- Joins the rotor segments of two neighbouring poles, 690 V apart, and turns with them through 28°. Three per switch, 150,000 a year.
- Datum: rotor axis and the middle plane between the poles.
- Each segment's face lies 11.8 mm from that plane. Its dog, 18.6 x 7.66 mm, reaches 5.5 mm further in.
- Live parts beside the dog must be enclosed: 5 mm springs, 8.8 mm from the axis, and 3 mm pins that end 6.5 mm from that plane.
- A steel link, 2 mm thick, runs in the middle plane. It pushes with 210 N on a 4 mm pin, 10 mm long, at 13 mm radius, in line with the dog.
- Pegs on the segments, in line with the pin, end 5.2 mm from the middle plane.
- A fixed web, up to 2.7 mm thick, carries the rotor at 7.62 mm radius.
- The case's bore radius is 17.15 mm.

The coupler has to pass torque without letting metal run from pole to pole. BMC insulates, resists arcs and hardly creeps under the springs' steady load, so the coupler is pressed in it.

Each end is a cup, 5.7 mm deep, that closes over the springs and pins. At least 4.4 mm of material separates its floor from the groove where the steel link runs. A socket, 7.6 mm wide, takes the 7.66 mm dog with a light press, so the poles turn together without play.

The middle groove leaves a hub of 7.5 mm radius, which turns on the fixed web and passes on the link's thrust. The groove is 2.8 mm wide at the hub and 3.4 mm at the rim.

The crank pin spans the groove and sits 3.4 mm deep on each side: 210 / (2 x 3.4 x 4) = 8 MPa. Its holes run in from the cups, and the segments' pegs plug them.

CAD program (CadQuery, mm):

```python
"""Rotor coupler."""

from math import radians, tan
import cadquery as cq

PITCH, DRAFT = 35, 0.6
ROTOR_R = 16.9
HUB_R = 7.5
CUP_R = 15.5
GROOVE_HALF = 1.4
SEGMENT_WEB = 5.7
CUP_FLOOR = 11.4
DOG_L = 18.6
DOG_W = 7.6
CRANK_R = 13
SMALL_PIN = 4
CONTACT_SPAN = 16
CONTACT_ARM = 8.8


def block(x0, x1, y0, y1, z0, z1, r):
    """A moulded block that has these sizes at z0 and tapers toward z1."""
    outline = cq.Sketch().rect(x1 - x0, y1 - y0).vertices().fillet(r)
    return (
        cq.Workplane("XY", origin=((x0 + x1) / 2, (y0 + y1) / 2, z0))
        .placeSketch(outline)
        .extrude(z1 - z0, taper=DRAFT)
    )


def core_pin(d, z0, z1):
    """A deep moulded hole that narrows from z0 to d at z1."""
    return (
        cq.Workplane("XY", origin=(0, 0, z0))
        .circle(d / 2 + (z1 - z0) * tan(radians(DRAFT)))
        .extrude(z1 - z0, taper=DRAFT)
    )


def cup_room():
    """The hollows that take a segment's dog, springs and pegs; z from the pole's middle, x toward the crank."""
    contact = block(-CONTACT_SPAN / 2 - 3, CONTACT_SPAN / 2 + 3, CONTACT_ARM - 3.1, CONTACT_ARM + 3.5, SEGMENT_WEB, CUP_FLOOR, 1.5)
    contact = contact.intersect(core_pin(2 * CUP_R, SEGMENT_WEB, CUP_FLOOR))
    dog = block(-DOG_L / 2, DOG_L / 2, -DOG_W / 2, DOG_W / 2, SEGMENT_WEB, CUP_FLOOR, 1)
    pin = core_pin(SMALL_PIN + 0.03, SEGMENT_WEB, PITCH / 2)
    return (
        dog.union(contact)
        .union(contact.rotate((0, 0, 0), (0, 0, 1), 180))
        .union(pin.translate((CRANK_R, 0, 0)))
        .union(pin.translate((-CRANK_R, 0, 0)))
    )


half = PITCH / 2 - SEGMENT_WEB
coupler = (
    cq.Workplane("XZ")
    .polyline([(0, -half), (ROTOR_R, -half), (ROTOR_R, -GROOVE_HALF - 0.3), (HUB_R, -GROOVE_HALF), (HUB_R, 0), (0, 0)])
    .close()
    .revolve(360, (0, 0, 0), (0, 1, 0))
    .cut(cup_room().translate((0, 0, -PITCH / 2)))
    .mirror("XY", union=True)
)

result = coupler
```
